The job is to store momentum: at least 31 N m s at 3,600 rpm, in a reaction wheel that points a spacecraft.

All heights are from the wheel base's underside. The flywheel sits on a hub with a 39.96 mm spigot and a flat face at 84 mm, and six M4 screws hold it at radius 26 mm. The spigot ends at 90 mm, where a washer bears on it.

The housing is 163 mm in inside radius. Its roof slopes from 134 mm high at radius 45 to 98 mm at radius 158. A fixed column of radius 38 mm rises in the middle, with screw heads up to 72 mm. The base reaches up to 26 mm. The upper bearing lies at 60 to 68 mm.

Launch gives 10 g in any direction. Four a year.

31 N m s at 377 rad/s needs 0.082 kg m². Mass belongs at the rim, so the rim runs from radius 138 to 152 mm and is 42 mm tall. In stainless 303 it gives about 0.100 kg m² with the web: 37.6 N m s. Aluminium in this shape would give a third of that.

The web is 6 mm thick and milled out to six 22 mm spokes with 7 mm corner radii. At 10 g along the axis each spoke carries 74 N over 90 mm, about 25 MPa with both ends held. Spinning loads the rim to 8,000 × 57² = 26 MPa.

The rim hangs down from the web, from 90 to 48 mm. That brings the mass centre to about 72 mm, close to the upper bearing. About 10 mm stays free to the roof and 11 mm to the wall.

It is turned in one piece, so bore and rim run true to each other. On the hub they may not: the 40 mm bore has 0.04 mm of play on the spigot, so the 5.3 kg wheel can sit 0.02 mm off centre. That is 106 g mm, which would shake the spacecraft with 15 N at 3,600 rpm. So each wheel is balanced while screwed to its hub, on a mandrel through the hub, and stays screwed to it. The heavy side is drilled at radius 145 mm in both the rim's top and its foot: a hole in the top alone would lie 16 mm above the mass centre and leave a couple of 0.24 N m. Two 6 mm holes, 1.9 mm deep in the top and 1.3 mm in the foot, make up the whole 106 g mm. At most 7 g mm may stay at each end, which is 2 N in all. The holes differ from wheel to wheel, so the model has none. The assembly's designer is asked to have hub and flywheel put on the shaft as one, before the washer.

The model, in OpenSCAD:

```openscad
// Flywheel.

$fn = 360;

CLEAR_M4 = 4.5;
HUB_BOLT_R = 26;
SPOKES = 6;
SPOKE = 22;
TOP = 90;
WEB = 6;
eps = 0.01;

// [radius, z, chamfer]
FLYWHEEL = [[20, 84, 0.8], [138, 84], [138, 48, 0.5], [152, 48, 0.5], [152, 90, 2], [20, 90, 0.5]];

function xy(p) = [p[0], p[1]];

function along(from, to, distance) =
    xy(from) + (xy(to) - xy(from)) * distance / norm(xy(to) - xy(from));

function chamfered(corners) = [
    for (i = [0 : len(corners) - 1])
        let (
            n = len(corners),
            before = corners[(i + n - 1) % n],
            here = corners[i],
            after = corners[(i + 1) % n]
        )
        each len(here) == 3
            ? [along(here, before, here[2]), along(here, after, here[2])]
            : [here]
];

module bolt_circle(radius, count) {
    for (k = [0 : count - 1])
        rotate(360 * k / count)
            translate([radius, 0, 0])
                children();
}

module windows() {
    offset(r = 7) offset(delta = -7)
        difference() {
            circle(132);
            circle(42);
            for (k = [0 : SPOKES - 1])
                rotate(360 * k / SPOKES)
                    translate([0, -SPOKE / 2])
                        square([150, SPOKE]);
        }
}

// Balanced on its hub after turning and milling, by 6 mm holes at radius 145 in the rim's top and foot
difference() {
    rotate_extrude()
        polygon(chamfered(FLYWHEEL));

    translate([0, 0, TOP - WEB - eps]) {
        linear_extrude(WEB + 2 * eps)
            windows();
        bolt_circle(HUB_BOLT_R, SPOKES)
            cylinder(d = CLEAR_M4, h = WEB + 2 * eps);
    }
}
```
